This is the body of a hand tensioner for steel strap: it rests on the load, guides strap up to 19 mm wide along a wall, and is held by a grip. Heights are from the sole, the rest from the wall's face and the feed shaft's axis, which lies 27.5 mm up. A head with cheeks 16 mm out on the strap side and 11 mm beyond the wall swings 13° on a 12 mm pin, 10 mm behind the shaft and 53.5 mm up; the 14 mm shaft crosses the wall and swings along, with a 32 mm feed wheel on it, 2.75 to 15.75 mm out. At rest the head stands on the foot with a guard, 20 mm out. Under the shaft, 8 mm out, stands an M14 x 1 gripper plug, locked by a 1.2 mm wire staple with legs 19 mm apart. A spring coil of 21.9 mm bore surrounds the pivot and pushes down 14.5 mm below it. The hand lever lands on the body 39 mm behind the shaft, 30 mm up. Plug and pivot are forced apart by 7 kN daily and 20.7 kN at worst. Outdoor use; 3,000 a year.

The strap must leave sideways, so the body is a C, and the 7 kN tries to open it. I cast it in 42CrMo4 by the lost-wax process, quenched and tempered: grip, wall and foot come in one piece, with no weld in the throat. Powder coat keeps the damp off.

The foot is 8 mm thick and the wall 10 mm. A 4 mm web and a rib carry the pivot boss's load into the wall beside the wheel, and 1 mm fillets round the throat's corners against fatigue. A ramp lifts the strap to 0.5 mm below the plug's top.

The boss is 26.2 mm long, which leaves 0.4 mm to each cheek. Its 20.5 mm spigot leaves the spring room to wind tighter. The shaft's window is 15.5 mm wide, and its front end stops the lift at 13°. The grip's front post has a seat sloped 5° for the lever, and there are 27 mm for fingers under the grip. An M5 screw from above locks the pin. Pivot bore, both threads and wire seat are machined.

The part in CadQuery (millimetres):

```python
"""Base."""

import cadquery as cq
from math import acos, cos, degrees, radians, sin, tan

SHAFT_Z = 27.5
PIVOT = cq.Vector(10, 26)  # behind the shaft, so that the strap's pull tightens the bite
LIFT = 13
EDGE_R = 1.5
BLEND_R = 0.8
SIDE_PLAY = 0.2
RUN_PLAY = 0.05
NEAR_CHEEK = (-24, -16)
FAR_CHEEK = (11, 19.5)
STRAP_ROOM, STRAP_ROOF = 20, -12.5  # channel from the wall to the guard, for 19 mm strap
JOURNAL_D = 14
PIVOT_D = 12
SET_SCREW_D = 5
SET_SCREW_Y = (NEAR_CHEEK[0] + FAR_CHEEK[1]) / 2
WHEEL_MODULE = 0.5
WHEEL_TEETH = 62
WHEEL_R = WHEEL_MODULE * (WHEEL_TEETH + 2) / 2
PLUG_D = 14
PLUG_Y = -8
SLOT_W = 3
LOCK_SPAN = 19
LOCK_LEG = 3.5
LOCK_BEND_R = 2
LOCK_Z = 1.5
LOCK_HOLE = 2
KNUCKLE, KNUCKLE_R = cq.Vector(40.5, 8), 2.5  # the lever's fulcrum on the grip's post; it keeps finger room over the grip
LAND, SEAT_SLOPE = 5.5, 5  # the head's lift when the knuckle lands, just past the thickest strap, and the slope of its seat
ROOT_R = 0.5
HEAD_SPRING = dict(wire=2.5, radius=12.2, pitch=2.6, start=200, coil=785, legs=(11.5, 13), hook=(5.2, 95, 5))
FOOT_X, FOOT_Y, FOOT_T, FOOT_R, FOOT_CHAMFER = (-28, 47.5), -28, 8, 4, 1.5
WALL_T, BLOCK_H, GROOVE_X, GROOVE_H, GROOVE_DEPTH = 10, 23.5, (16, 43), 4.5, 1.2
BOSS_R, SPIGOT_R = 11, 10.25
THROAT_R, THROAT_L = 1, 44  # fillets where foot and web meet the strap wall, which the pinch bends
WEB_Y, RIB_Y, SHOULDER_Z, WINDOW_W, SOLE_X = (-2.5, 1.5), -12, 39, 15.5, 13
PAD_TOP, PAD_H, PAD_SPREAD = (18, 31.4), 2.8, 4  # ramp round the plug; it ends above the foot of the plug's chamfer
GRIP_Y, GRIP_TOP, GRIP_T, RAIL_T, RAIL_CHAMFER = (21.5, 36.5), 41, 8, 6, 1.2
GRIP_X, GRIP_R, HAND_X, HAND_R = (34, 178), 23, (49, 170.5), 13.5
TOE_X, TOE_Y, STEP_H, SADDLE_H = (156, 182), -27, 16, 11
RAMP = (0, 164, 6, 0.5), (20, 157.5, 7, 0.5), (31, 153.5, 16, 20), (GRIP_Y[1], 153.5, 16, 20)  # y, top edge, run, blend


def side(y, at=cq.Vector(0, 0)):
    """The side view's workplane at y; its normal points to the strap side."""
    return cq.Workplane("XZ", origin=(at.x, y, at.y))


def turn(v, angle):
    a = radians(angle)
    return cq.Vector(v.x * cos(a) - v.y * sin(a), v.x * sin(a) + v.y * cos(a))


def circle(centre, radius=0):
    return centre.x, centre.y, radius


def tangent(a, b):
    """Ends of the straight run from circle a to circle b."""
    start, end = cq.Vector(a[0], a[1]), cq.Vector(b[0], b[1])
    way = end - start
    out = turn(way.normalized(), -degrees(acos((a[2] - b[2]) / way.Length)))
    return start + out * a[2], end + out * b[2]


def outline(plane, *circles):
    """The belt laid anticlockwise round circles; a negative radius is a hollow, 0 a corner."""
    runs = [tangent(a, b) for a, b in zip(circles, circles[1:] + circles[:1])]
    rim = plane.moveTo(runs[0][0].x, runs[0][0].y)
    for (_, end), (following, _) in zip(runs, runs[1:] + runs[:1]):
        rim = rim.lineTo(end.x, end.y)
        if (following - end).Length > 1e-6:
            rim = rim.tangentArcPoint((following.x, following.y), relative=False)
    return rim.close()


def plate(circles, near, far, round_at=(), radius=EDGE_R):
    """A side view drawn out from y = near to far, with its edges rounded at the given y."""
    solid = outline(side(far), *circles).extrude(far - near)
    for y in round_at:
        solid = solid.edges().filter(lambda e: abs(e.Center().y - y) < 0.01).fillet(radius)
    return solid


def bore(at, d, near, far):
    return side(far, at).circle(d / 2).extrude(far - near)


def edges_at(part, *points):
    edges = part.edges().vals()
    spots = [cq.Vertex.makeVertex(*point) for point in points]
    return part.newObject([min(edges, key=lambda e: e.distance(spot)) for spot in spots])


def on_seat(x, radius):
    """A circle that touches the knuckle's seat."""
    return x, LANDED.y + (x - LANDED.x) * tan(radians(SEAT_SLOPE)) - (KNUCKLE_R + radius) / cos(radians(SEAT_SLOPE)), radius


SHAFT = cq.Vector(0, SHAFT_Z)
BOSS = SHAFT + PIVOT
LIFTED, LANDED = BOSS - turn(PIVOT, -LIFT), BOSS + turn(KNUCKLE - PIVOT, -LAND)  # the shaft at full lift; the knuckle as it lands
BOSS_Y = NEAR_CHEEK[1] + 2 * SIDE_PLAY, FAR_CHEEK[0] - 2 * SIDE_PLAY


def flare(circles, left, right):
    """The blend, from x = left to right, with which a plate runs into a post of the grip."""
    y = GRIP_Y[0]
    room = cq.Workplane().box(right - left, GRIP_Y[1], GRIP_TOP, centered=False).translate((left, 0, 0))
    blend = (
        plate(circles, y - 2 * EDGE_R, y)
        .union(plate([(x, z, radius + EDGE_R) for x, z, radius in circles], y, y + EDGE_R))
        .intersect(room)
    )
    return edges_at(blend, ((left + right) / 2, y, SADDLE_H)).fillet(EDGE_R - 0.1)


def base_casting():
    (front, back), (near, far), (toe, tail) = FOOT_X, GRIP_Y, TOE_X
    foot = (
        outline(cq.Workplane(), (front + FOOT_R, FOOT_Y + FOOT_R, FOOT_R), (back - FOOT_R, FOOT_Y + FOOT_R, FOOT_R), (back, 2, 0), (front, 2, 0))
        .extrude(FOOT_T)
        .faces(">Z").edges("not >Y").chamfer(FOOT_CHAMFER)
    )
    rail = (  # runs on into the rear foot
        outline(cq.Workplane(), (back, far, 0), (back, near, 0), (toe - 15, near - 10, -10), (toe + 11.5, TOE_Y + 2.5, 2.5),
                (tail - 2.5, TOE_Y + 2.5, 2.5), (tail, 0, 0), (HAND_X[1], 0, 0), (HAND_X[1], far, 0))
        .extrude(RAIL_T)
        .faces(">Z").edges()
        .filter(lambda e: back + 0.1 < e.Center().x < HAND_X[1] - 0.1 or e.Center().y < -1)
        .chamfer(RAIL_CHAMFER)
    )

    hand_z = GRIP_TOP - GRIP_T - HAND_R
    seat = (46, 37, 2), on_seat(41, -3), on_seat(GRIP_X[0] + 2, 2)  # for the lever's knuckle
    grip = (
        plate([(GRIP_X[0], 0, 0), (HAND_X[0], 0, 0), (HAND_X[0] + HAND_R, hand_z, -HAND_R), (HAND_X[1] - HAND_R, hand_z, -HAND_R),
               (HAND_X[1] - 7, SADDLE_H + 5, -7), (HAND_X[1] - 7, 0, 0), (GRIP_X[1], 0, 0), (GRIP_X[1] - GRIP_R, GRIP_TOP - GRIP_R, GRIP_R),
               (53, GRIP_TOP - 15, 15), *seat], near, far)
        .edges("not |Y").filter(lambda e: e.Center().z > RAIL_T).fillet(EDGE_R)
    )

    # leads the strap up onto the plug, and blends with the foot into the wall
    pad_foot = cq.Sketch().rect(PAD_TOP[0] + 2 * PAD_SPREAD, PAD_TOP[1] + 2 * PAD_SPREAD).vertices().fillet(8 + PAD_SPREAD)
    pad_top = cq.Sketch().rect(*PAD_TOP).vertices().fillet(8)
    pad = (
        cq.Workplane(origin=(0, 0, FOOT_T))
        .placeSketch(pad_foot, pad_top.moved(cq.Location(cq.Vector(0, 0, PAD_H))))
        .loft()
        .cut(cq.Workplane().box(THROAT_L, THROAT_L, THROAT_L, centered=(True, False, False)))
        .union(cq.Workplane().box(THROAT_L, STRAP_ROOM, FOOT_T, centered=(True, False, False)).translate((0, -STRAP_ROOM, 0)))
        .union(cq.Workplane().box(THROAT_L, WALL_T / 2, FOOT_T + GROOVE_H, centered=(True, False, False)))
    )
    ramp = (PAD_TOP[0] + PAD_SPREAD) / 2
    pad = edges_at(pad, *[(x, 0, FOOT_T + PAD_H / 2) for x in (-GROOVE_X[0], -ramp, 0, ramp, GROOVE_X[0])]).fillet(THROAT_R)

    corner, hollow = (back - 2, BLOCK_H - 2, 2), (39, BLOCK_H + 5, -5)
    arch = [circle(BOSS, BOSS_R - 0.7), (-7, 50, 2.5), (-9.5, 30, 10)]  # runs on forward, under the hood that joins the head's cheeks
    upright = (  # its near face guides the strap
        plate([(front, 0, 0), (back, 0, 0), corner, hollow, *arch, (-36, 26, -16), (front + 3, FOOT_T - 0.5, 3)], 0, WALL_T)
        .edges("not (|Y or <Z)").fillet(1)
    )
    tie = [(BOSS.x, 0, 0), (back, 0, 0), corner, hollow, arch[0]]
    step = [(toe + 8, 0, 0), (tail, 0, 0), (tail - 1, STEP_H - 1, 1), (tail - 5, STEP_H - 1.5, 1.5), (tail - 13, SADDLE_H + 6, -6), (toe + 8, SADDLE_H, 0)]

    # ties the upright to the grip
    lip = GRIP_X[0] - 2 * ROOT_R  # stands ahead of the post, so that the die can leave it
    block = plate(tie, WALL_T - EDGE_R, near + EDGE_R).cut(
        cq.Workplane().box(40, 40, 70, centered=False).edges("|Z").fillet(4).translate((lip - 40, WALL_T, 0))
    )
    block = edges_at(block, (lip, (WALL_T + near) / 2, 29)).fillet(ROOT_R)

    base = foot.union(rail).union(grip).union(upright).union(block)
    # the sole runs on forward under the hand lever
    base = base.union(plate([(SOLE_X, 0, 0), (GRIP_X[0], 0, 0), (GRIP_X[0], RAIL_T, 0), (SOLE_X + 3, RAIL_T - 3, 3)], WALL_T - EDGE_R, far))
    # web beside the wheel and rib behind it, which carry the pinch from the pivot boss into the upright
    roof = SHAFT_Z + STRAP_ROOF
    base = base.union(plate([(-13, roof + 4, 4), (22, roof + 4, 4), (24, 32, 5), *[(x, z, r - 1.1) for x, z, r in arch]], WEB_Y[0], 0))
    boss = bore(BOSS, 2 * BOSS_R, BOSS_Y[0], WEB_Y[1])
    base = base.union(boss)
    base = edges_at(base, (BOSS.x, WEB_Y[0], BOSS.y - BOSS_R)).fillet(EDGE_R)
    base = base.union(plate([(14, roof, 0), (19, roof + 4, 4), (18.5, 34, 6), circle(BOSS, BOSS_R - 2.5)], RIB_Y, WEB_Y[0]))
    base = base.cut(plate([circle(centre, WHEEL_R + EDGE_R) for centre in (SHAFT, LIFTED)], RIB_Y, WEB_Y[0], WEB_Y[:1]).cut(boss))
    base = base.union(pad)
    base = edges_at(base, (0, 0, roof)).fillet(THROAT_R)
    left, right = GROOVE_X
    nose = left + GROOVE_H / 2, FOOT_T + GROOVE_H / 2, GROOVE_H / 2  # the groove's front end
    base = base.cut(plate([nose, (right + 2, FOOT_T, 0), (right - 2, FOOT_T + GROOVE_H, 0)], -THROAT_R, GROOVE_DEPTH, [GROOVE_DEPTH], BLEND_R))
    # the spring sits on the spigot of the pivot boss, and bears on the shoulder; its recess runs out clear of the upper leg
    recess_r = BOSS.y - SHOULDER_Z
    run_out = BOSS + turn(cq.Vector(recess_r, -20), HEAD_SPRING["start"])
    base = base.cut(plate([circle(BOSS, recess_r), (40, SHOULDER_Z, 0), (40, 70, 0), circle(run_out)], WEB_Y[1], WALL_T, WEB_Y[1:]))
    base = base.union(bore(BOSS, 2 * SPIGOT_R, WEB_Y[1], BOSS_Y[1]))
    # window for the shaft; its front end stops the lift
    end = LIFTED + (SHAFT - LIFTED).normalized() * ((WINDOW_W - JOURNAL_D + RUN_PLAY) / 2)
    base = base.cut(plate([circle(SHAFT, WINDOW_W / 2), circle(end, WINDOW_W / 2)], WEB_Y[0], WALL_T))
    # stepped block on the rear foot; its ramp runs along the foot's slanted edge, and sweeps down into the rail
    base = base.union(plate(step, 0, far))
    sections = [
        outline(side(y), (top - run - 0.1, RAIL_T - 0.2, 0), (top, 1, 0), (tail - 13, 1, 0), (tail - 13, SADDLE_H, 0),
                (top, SADDLE_H, 0), (top - run, RAIL_T - 0.2 + blend, -blend)).val()
        for y, top, run, blend in RAMP
    ]
    base = base.union(cq.Workplane(obj=cq.Solid.makeLoft(sections, True)))
    base = edges_at(base, (toe + 12, 0, RAIL_T), (tail - 3, 0, STEP_H)).fillet(BLEND_R)
    return base.union(flare(tie, GRIP_X[0] + EDGE_R, HAND_X[0] + 1)).union(flare(step, HAND_X[1], GRIP_X[1]))


base = base_casting().cut(bore(BOSS, PIVOT_D, *BOSS_Y))
base = base.cut(cq.Workplane(origin=(BOSS.x, SET_SCREW_Y, BOSS.y)).circle(SET_SCREW_D / 2).extrude(BOSS_R + 1))

# plug thread and the seat of its lock wire
plug = cq.Workplane(origin=(0, PLUG_Y, 0))
base = base.cut(plug.circle(PLUG_D / 2).extrude(FOOT_T + PAD_H))
plug = cq.Workplane(origin=(0, PLUG_Y, 0))
base = base.cut(plug.rarray(LOCK_SPAN, 1, 2, 1).circle(LOCK_HOLE / 2).extrude(LOCK_Z + LOCK_BEND_R + LOCK_LEG + 0.9))
plug = cq.Workplane(origin=(0, PLUG_Y, 0))
base = base.cut(plug.slot2D(LOCK_SPAN + SLOT_W, SLOT_W).extrude(LOCK_Z + LOCK_BEND_R))

result = base
```
